- The yoke of a small push solenoid: it closes the magnetic circuit and holds the coil.
- Datum: the front wall's outer face, the middle of the width, and the mounting face. The plunger's axis is 18 mm above the mounting face.
- Coil: 49.6 mm long, 29 mm across with its tape. The tape stops 1.2 mm short of each end; the end cheeks are 28.4 mm across and chamfered by 1 mm, which clears the yoke's inside bends.
- Front: a brass guide sleeve, 13.95 mm outside, passes through.
- Rear: the fixed core's shoulder lies 53 mm back. Its 9.95 mm spigot is riveted over at 56 mm.
- Plunger: 12.9 mm across, with a 5.7 mm bore.
- M4 screws from below reach 4.2 mm past the mounting face. The next solenoid's axis is 33 mm to the side at the closest.
- The plunger strikes the core at each operation.
- 8,000 a year, four per breaker.

One U-shaped strip gives both walls and the base, and at 8,000 a year a blanking and bending tool pays. Soft DC01 carries flux well and bends to a 2 mm inside radius.

The strip is 32 mm wide, which just fits the 33 mm spacing, and 3 mm thick: 96 mm², close to the hollow plunger's 105. Outside it's 56 mm long, which leaves 50 mm for the coil, and the walls are 36 mm high, so the axis lies in their middle.

The front hole is 14 mm and the rear one 10. They're reamed after bending, since sleeve and core must line up for the plunger to run freely.

The two M4 threads sit 9 mm to either side of the middle, 15 and 34 mm back. On the centre line the coil comes down to 3.5 mm and the screw tips would touch it; 9 mm out it's 6.6 mm up.

The part in CadQuery (millimetres):

```python
"""Coil frame. The yoke. Its base lies on z = 0 and its front on y = 0."""

import cadquery as cq

COIL_W = 32
COIL_H = 36
COIL_L = 56
YOKE_SCREWS = [(9, 15), (-9, 34)]  # off the middle, so that their tips pass the winding
YOKE_T = 3
YOKE_R = 2
CORE_D = 14
CORE_SPIGOT = 10

# The space between the yoke's legs
inside = (
    cq.Workplane("XY", origin=(0, YOKE_T, YOKE_T))
    .box(COIL_W, COIL_L - 2 * YOKE_T, COIL_H, centered=(True, False, False))
    .edges("|X and <Z")
    .fillet(YOKE_R)
)

# The bent sheet
frame = (
    cq.Workplane("XY")
    .box(COIL_W, COIL_L, COIL_H, centered=(True, False, False))
    .edges("|X and <Z")
    .fillet(YOKE_R + YOKE_T)
    .cut(inside)
)

# The core's holes, in the front leg and through to the rear one
core = cq.Workplane("XZ", origin=(0, 0, COIL_H / 2))
frame = frame.cut(core.circle(CORE_D / 2).extrude(-YOKE_T))
frame = frame.cut(core.circle(CORE_SPIGOT / 2).extrude(-COIL_L))

# The screw holes in the base
screws = cq.Workplane("XY").pushPoints(YOKE_SCREWS).circle(4 / 2).extrude(YOKE_T)
frame = frame.cut(screws)

result = frame
```
